The end of an aluminium brake piston needs a hard-wearing face where the steel web of a brake shoe pushes and rubs on it.

Datum: the flat end of the piston's 12 mm stem.

- The stem has a reamed socket, 7 mm across and 7 mm deep, with 0.4 mm chamfers at its mouth and at the stem's outer edge. The part must stay in it without other fixings.
- The web is 5 mm thick with a flat end. It may sit up to 3 mm off centre in any direction, and tilts slightly as the shoe moves.
- A rubber boot, 22 mm across, ends 0.5 mm short of the datum with the piston out. The piston moves 7 mm in from there, and the web must stay off the rubber.
- Force: 2.34 kN in service, 6.7 kN at proof.
- Road salt and lining dust.
- 200,000 a year, at low cost.

A mushroom shape does the job, and at this volume it is cold headed from C10C wire, with hardly any waste, then zinc plated against salt.

The shank is 7.1 mm over a straight knurl, so its teeth bite in the 7 mm socket. It is 6 mm long and cannot bottom before the head seats. A 0.3 mm lead starts it straight.

The head carries the load, not the knurl. Its underside bears on about 49.5 mm² of the stem's end: 2340 / 49.5 = 47 MPa, or about 135 MPa at proof, which the aluminium can take with the web central. A web 3 mm off centre loads one side harder, so that must be tested at proof.

The head is 15 mm across and 2 mm thick, which holds the web 2.5 mm ahead of the boot with the piston out; the clearance with it in must be measured. Its 12.5 mm flat reaches 6.25 mm from the centre; a web 3 mm off needs 5.5. Outside the flat the face falls away by 0.6 mm, so a tilted web meets no sharp edge. The face is left unhardened to save cost, so its wear should be checked.

The part in CadQuery (millimetres):

```python
"""Tip."""

import cadquery as cq

SOCKET_D = 7
HEAD_D, HEAD_L = 15, 2
FLAT_D, CROWN = 12.5, 0.6  # the shoe's web bears on the flat
PIP_D, PIP_DEPTH = 1, 0.3
SHANK_D, SHANK_L = SOCKET_D + 0.1, 6  # over the straight knurl
LEAD, LEAD_L = 0.3, 1
TIP_R = 0.4  # corners that the heading die fills


def tip_section(shank_d=SHANK_D):
    """Half of the tip's section in (r, z)."""
    rounded = [(shank_d / 2, 0), (HEAD_D / 2, 0), (HEAD_D / 2, HEAD_L - CROWN)]
    points = [
        (0, -SHANK_L),
        (SHANK_D / 2 - LEAD, -SHANK_L),
        (shank_d / 2, LEAD_L - SHANK_L),
        *rounded,
        (FLAT_D / 2, HEAD_L),
        (PIP_D / 2, HEAD_L),
        (0, HEAD_L - PIP_DEPTH),
        (0, -SHANK_L),
    ]
    corners = cq.selectors.BoxSelector(
        (shank_d / 2 - 0.1, -0.1, -1), (HEAD_D / 2 + 0.1, HEAD_L - CROWN + 0.1, 1)
    )
    return cq.Sketch().polygon(points).vertices(corners).fillet(TIP_R).reset()


section = tip_section()
result = cq.Workplane("XZ").placeSketch(section).revolve(360, (0, 0, 0), (0, 1, 0))
```
